Three short posts join the platform of a positioner to its ball joints. Datum: the ball's centre, in mm.

- Ball: ceramic, 5 across, with a 2 mm hole from its centre to its surface, for bonding. At mid-position the hole points up and inward, 30° from the vertical.
- Platform: its level underside lies 11.63 above the datum. A round-ended slot in it, 7 × 4 and 1.7 deep, is centred 6.71 inward, its long way radial. An M1.6 screw comes down through the slot and ends 2 below the underside.
- A fixed plate surrounds the post in a slot 5.4 wide. Its top is 2.8 from the datum, measured along the hole. The post must be able to lean 20° sideways in it.
- A gripper must hold the post and keep it from turning while the platform is fitted.
- Load: 5 N down; 25 N up when the unit is lifted.
- High vacuum. 120 a year.

The post has to be thin at the ball and broad at the platform. I turn it from 303 stainless on the hole's axis, then mill the slanted head on an angle plate.

A 1.96 mm pin goes into the ball. Above it the neck is 2.4 mm. Leaning 20° at the plate's top, it reaches 1.2 / cos 20° + 2.8 × tan 20° = 2.3 mm sideways, and the slot gives 2.7. When the unit is lifted with the platform level and the free slide at its stop, the sideways part of 25 N is 12.5 N. The weakest section is the pin where it leaves the ball, 2.3 mm from the centre: 12.5 × 2.3 / 0.74 = 39 MPa in bending. The 21.7 N along the post add 21.7 / 3.02 = 7 MPa. That makes 46 MPa, and 303 yields at 190 MPa or more.

The neck ends 4 mm from the ball's centre, and a cone widens it to 8 mm. The head is cut level, 13.4 mm along the axis, and carries a tongue 6.96 × 3.96 mm and 1.5 high, which sets the post's direction. The M1.6 thread starts in the tongue. Two flats, 7 mm apart, are for the gripper.

In a blind hole the screw would shut in about 2 mm³ of air, which then seeps into the vacuum. So a 1 mm drill runs on down the thread's axis, 9.5 mm deep from the tongue's top, and comes out through the cone, 2.9 mm above the neck. The head also closes the platform's slot, with 0.2 × 24.6 = 5 mm³ of air over the tongue. A 1 mm cutter, run in from one flat 0.4 mm below the head's level face and 0.4 mm into the tongue's side, gives that air a way out.

CAD program (CadQuery, mm):

```python
"""Ball pillar. The origin is the ball's centre and z runs up along the ball's hole; the vertical leans 30 degrees from z toward +x, the outward side."""

import math
import cadquery as cq

PITCH = {1.6: 0.35, 2: 0.4, 2.5: 0.45, 3: 0.5}  # ISO metric coarse
DRILL_POINT = 140
LEAD_IN = 0.3
STAGE_H = 11
BOND_GAP = 0.04
SEAT_Z = 7
CROSS_T = 6
CROSS_Z = SEAT_Z + STAGE_H
WEDGE_Z = CROSS_Z + CROSS_T + STAGE_H
SLOPE = 30
SIN, COS, TAN = (f(math.radians(SLOPE)) for f in (math.sin, math.cos, math.tan))
GUIDE_UP = 10.5
BALL_X = -15.5
BALL_Z = 10.5
BALL_HOLE_D = 2
PIN_Z, NECK_D, STEM_Z, PILLAR_D, PILLAR_Z = 0.2, 2.4, (2.3, 4), 8, 8
PILLAR_FLATS, PILLAR_FLAT_H = 7, 2.5  # for the gripper that guides the tenon into the platform
TENON_L, TENON_W, TENON_H, TENON_PLAY, TENON_THREAD_DEPTH = 7, 4, 1.5, 0.04, 4.2
TENON_THREAD = 1.6
VENT_D, VENT_DEPTH = 1, 9.5  # from the tenon's top down the thread's axis and out through the cone, for the air under the screw
VENT_CUT = 0.4  # into the head's face and the tenon's side, for the air over the tenon
HEIGHT = 75
PLATFORM_T = 7
PLATFORM_Z = HEIGHT - PLATFORM_T
BALL_HEIGHT = WEDGE_Z + GUIDE_UP + BALL_X * SIN + (STAGE_H + BALL_Z) * COS
PILLAR_L = (PLATFORM_Z - BALL_HEIGHT) / COS
TENON = cq.Plane(origin=(0, 0, PILLAR_L), xDir=(COS, 0, -SIN), normal=(SIN, 0, COS))

PILLAR_END = PILLAR_L + TENON_H / COS + PILLAR_D / 2 * TAN
PIN_R = (BALL_HOLE_D - BOND_GAP) / 2
PILLAR_SIDE = [(PIN_R, PIN_Z), (PIN_R, STEM_Z[0]), (NECK_D / 2, STEM_Z[0]), (NECK_D / 2, STEM_Z[1]), (PILLAR_D / 2, PILLAR_Z), (PILLAR_D / 2, PILLAR_END)]

tenon = (
    cq.Workplane(TENON)
    .slot2D(TENON_L - TENON_PLAY, TENON_W - TENON_PLAY)
    .extrude(TENON_H)
    .faces(cq.selectors.DirectionMinMaxSelector(TENON.zDir, True))
    .edges()
    .chamfer(LEAD_IN)
)

above = cq.Workplane(TENON).rect(4 * PILLAR_D, 4 * PILLAR_D).extrude(2 * PILLAR_D)

flat_y = (PILLAR_D + PILLAR_FLATS / 2) / 2
flats = (
    cq.Workplane(TENON)
    .pushPoints([(0, flat_y), (0, -flat_y)])
    .rect(2 * PILLAR_D, PILLAR_D - PILLAR_FLATS / 2)
    .extrude(-PILLAR_FLAT_H)
)

vent = (
    cq.Workplane(TENON)
    .workplane(offset=-VENT_CUT)
    .center(0, PILLAR_FLATS / 2)
    .slot2D(PILLAR_FLATS - TENON_W + 2 * VENT_CUT, VENT_D, 90)
    .extrude(2 * TENON_H)
)

# the thread, its tap drill with the drill's point, and the vent below
thread_r = TENON_THREAD / 2
drill_r = (TENON_THREAD - PITCH[TENON_THREAD]) / 2
drill_depth = TENON_THREAD_DEPTH + 2 * PITCH[TENON_THREAD]
point_depth = drill_depth + (drill_r - VENT_D / 2) / math.tan(math.radians(DRILL_POINT / 2))
hole = (
    cq.Workplane(cq.Plane(origin=TENON.toWorldCoords((0, 0, TENON_H)), xDir=TENON.xDir, normal=(0, -1, 0)))
    .polyline([
        (0, 0),
        (thread_r, 0),
        (thread_r, -TENON_THREAD_DEPTH),
        (drill_r, -TENON_THREAD_DEPTH),
        (drill_r, -drill_depth),
        (VENT_D / 2, -point_depth),
        (VENT_D / 2, -VENT_DEPTH),
        (0, -VENT_DEPTH),
    ])
    .close()
    .revolve(360, (0, 0), (0, 1))
)

pillar = (
    cq.Workplane("XZ")
    .polyline([(0, PIN_Z), *PILLAR_SIDE, (0, PILLAR_END)])
    .close()
    .revolve(360, (0, 0), (0, 1))
    .cut(above)
    .union(tenon)
    .cut(flats)
    .cut(vent)
    .cut(hole)
)

result = pillar
```
